- One of two side walls of a crawler's centre frame, which ties the tracks to a lifting boom.
- Datum: x rearward from the sprocket's axis, z up from the ground. The wall's outer face is 60 mm from the middle plane.
- Front wall from x -590, z 62 to 166; rear wall to x 100, z 62 to 212. Floor at z 62 to 74. Deck at z 200 to 212, x -70 to 85.
- The track motor passes through at x 0, z 128: 102 mm in diameter, with a port block 64 wide reaching 64 forward, 8 degrees down.
- The lift cylinder's 20 mm pin is at x -260, z 112. Its keeper takes an M6 screw 28 above. A boss, 36 mm in diameter and 35 long, is welded to the wall's inner face round the pin.
- Earth screw: M6 at x 70, z 184.
- The boom's underside comes down to z 211 at x -590 and 224 at x -110.
- The cylinder pushes 22 kN, shared by two walls.
- 40 a year.

Everything on this wall lies in one plane, so it is a flat laser-cut plate of 12 mm 304. Only the pin's hole is reamed and the M6 holes tapped.

The rear stands 212 mm high to meet the deck and rear wall. At that height the front would touch the lowered boom, which comes to 211. So the top edge steps down to 166 between x -110 and -190, with radii of 40.

The motor's opening is 108 mm, 3 mm clear all round, and runs into a pocket of 68 × 72 mm for the port block, turned by the same 8 degrees. Only 12 mm of plate is left under the round hole. The floor and deck, welded along the lower and upper edges there, carry the bending past it.

Half the cylinder's push bears on the pin's hole with 11,000 / (20 × 12) = 46 MPa, even if the plate takes it alone.

The part in CadQuery (millimetres):

```python
"""Frame side, drawn flat: x runs rearward from the sprocket's axis, y up from the ground (the brief's z), and z through the plate."""

import math
import cadquery as cq

BELT_T = 16
LUG_H = 17
SPROCKET_R = 95
SPROCKET = (0, SPROCKET_R + BELT_T + LUG_H)
MOTOR_D = 102
MOTOR_PORT_X = 18
MOTOR_PORT_H = 64
MOTOR_DIP = 8
SIDE_T = 12
FRAME_FRONT, FRAME_REAR, FRAME_LOW, FRAME_NOSE_TOP, FRAME_TOP = -590, 100, 62, 166, 212
PIN_D = 20
FLAG_L = 28
LIFT_FOOT = (-260, 112)
FRAME_EARTH = (70, 184)


def polar(centre, r, angle):
    return centre[0] + r * math.cos(math.radians(angle)), centre[1] + r * math.sin(math.radians(angle))


LIFT_FOOT_FLAG = 90

motor_port = (
    cq.Workplane("XY")
    .transformed(offset=(*polar(SPROCKET, MOTOR_PORT_H / 2 + 2, 180 + MOTOR_DIP), 0), rotate=(0, 0, MOTOR_DIP))
    .rect(MOTOR_PORT_H + 4, 2 * MOTOR_PORT_X + 36)
    .extrude(SIDE_T)
    .edges("|Z")
    .fillet(4)
)

side = (
    cq.Workplane("XY")
    .polyline([(FRAME_FRONT, FRAME_LOW), (FRAME_REAR, FRAME_LOW), (FRAME_REAR, FRAME_TOP), (-110, FRAME_TOP), (-190, FRAME_NOSE_TOP),
               (FRAME_FRONT, FRAME_NOSE_TOP)])
    .close()
    .extrude(SIDE_T)
    .edges("|Z and (not <X) and (not >X)")
    .fillet(40)
    # the motor passes through
    .pushPoints([SPROCKET])
    .circle(MOTOR_D / 2 + 3)
    .cutThruAll()
    .cut(motor_port)
    # a pin's reamed hole
    .pushPoints([LIFT_FOOT])
    .circle(PIN_D / 2)
    .cutThruAll()
    # the tapped one for its flag, and the earth's
    .pushPoints([polar(LIFT_FOOT, FLAG_L, LIFT_FOOT_FLAG), FRAME_EARTH])
    .circle(6 / 2)
    .cutThruAll()
)

result = side
```
